The electrics box of an outdoor machine has a lift-off lid that wraps over its back, slope and top. Along both side walls the lid needs something to seal against. Design that support; one is used on each side, 800 a year in all.

Datum: the inner face of the box's front wall (x = 0) and the underside of the box (z = 0). The lid's inner face is upright at x = 186.2, slopes at 45 degrees from z = 162.2 up to x = 95.3, and is level at z = 253.1. The tray's rear lip ends at z = 27.

A self-adhesive sponge strip, 15 mm wide and 5 mm thick, lies between support and lid, and should be squeezed to 3.5 mm. It pushes back with about 30 kPa. The side walls are thin sheet steel.

The support has to follow the lid at a constant 3.5 mm, so that the strip is squeezed by the same 30 per cent everywhere. A narrow band of 1.9 mm DC01 sheet does this along its three straights, with two 45 degree bends between them. At the bends the gap opens to 3.9 mm, as the band's outside radius is 3.9 mm and the lid's inside radius 2 mm. The squeeze falls to 21 per cent there, and the strip still presses on the lid. It is laser-cut, folded, and welded by one long edge to the side wall.

It is 15 mm wide, as the strip is. The strip's push is 0.45 N per millimetre of length, and on a 15 mm cantilever that bends the sheet to under 6 MPa.

The band starts at the top of the tray's lip and ends against the front wall, so the strip can run the whole way between them. It is symmetrical across its width, and the same piece fits left and right.

CAD program (build123d, mm):

```python
"""Lid ledge, in the machine's coordinates: the inner face of the box's front wall is at x = 389.9, and the box's underside at z = 318."""

from math import radians, sin, tan
from build123d import *

GA16 = 1.52
GA14 = 1.9
GA12 = 2.66
GA10 = 3.42
PLATE_5 = 4.76
PLATE_10 = 9.53
BEND_R = {GA16: 2, GA14: 2, GA12: 2.5, GA10: 4, PLATE_5: 5, PLATE_10: 25}
BOX_X0 = 388
BOX_X1 = 578
BOX_Z0 = 318
BOX_Z1 = 573
BOX_SLOPE = 92
GASKET_W = 15
GASKET_ROOM = 3.5
BOX_LIP = 27


def outline(points):
    """A face in XY through (x, y) or (x, y, corner radius)."""
    corners = []
    for k, p in enumerate(points):
        a, b, c = (Vector(*q[:2]) for q in (points[k - 1], p, points[(k + 1) % len(points)]))
        if len(p) < 3:
            corners.append([b])
            continue
        u, v = (a - b).normalized(), (c - b).normalized()
        half = radians(u.get_angle(v)) / 2
        corners.append([b + u * (p[2] / tan(half)), b + (u + v).normalized() * (p[2] / sin(half) - p[2]), b + v * (p[2] / tan(half))])
    edges = []
    for here, after in zip(corners, corners[1:] + corners[:1]):
        if len(here) == 3:
            edges.append(Edge.make_three_point_arc(*here))
        if (after[0] - here[-1]).length > 1e-6:
            edges.append(Edge.make_line(here[-1], after[0]))
    face = Face(Wire(edges))
    return face if face.normal_at().Z > 0 else -face


def folded(points, t, r=None):
    """The section of sheet t thick that lies to the left of a line of corner points, with its bend radii."""
    line = [Vector(*p) for p in points]
    ways = [(b - a).normalized() for a, b in zip(line, line[1:])]
    near, far, r = [], [], r or BEND_R[t]
    for k, p in enumerate(line):
        u, v = ways[max(k - 1, 0)], ways[min(k, len(ways) - 1)]
        q = p + Vector(-u.Y - v.Y, u.X + v.X) * (t / (1 + u.dot(v)))
        turn = u.cross(v).Z
        radii = [(), ()] if abs(turn) < 1e-9 else [(r + t,), (r,)][:: 1 if turn > 0 else -1]
        near.append((p.X, p.Y, *radii[0]))
        far.append((q.X, q.Y, *radii[1]))
    return outline(near + far[::-1])


def under_lid(inset):
    """A line inside the lid's back, slope and top, from the tray's lip to its front wall."""
    x, z, knee = BOX_X1 - inset, BOX_Z1 - inset, inset * tan(radians(22.5))
    return [(x, BOX_Z0 + BOX_LIP), (x, BOX_Z1 - BOX_SLOPE - knee), (BOX_X1 - BOX_SLOPE - knee, z), (BOX_X0 + GA14, z)]


with BuildPart() as ledge:
    extrude(Plane.XZ * folded(under_lid(GA14 + GASKET_ROOM), GA14), GASKET_W / 2, both=True)

result = ledge.part
```
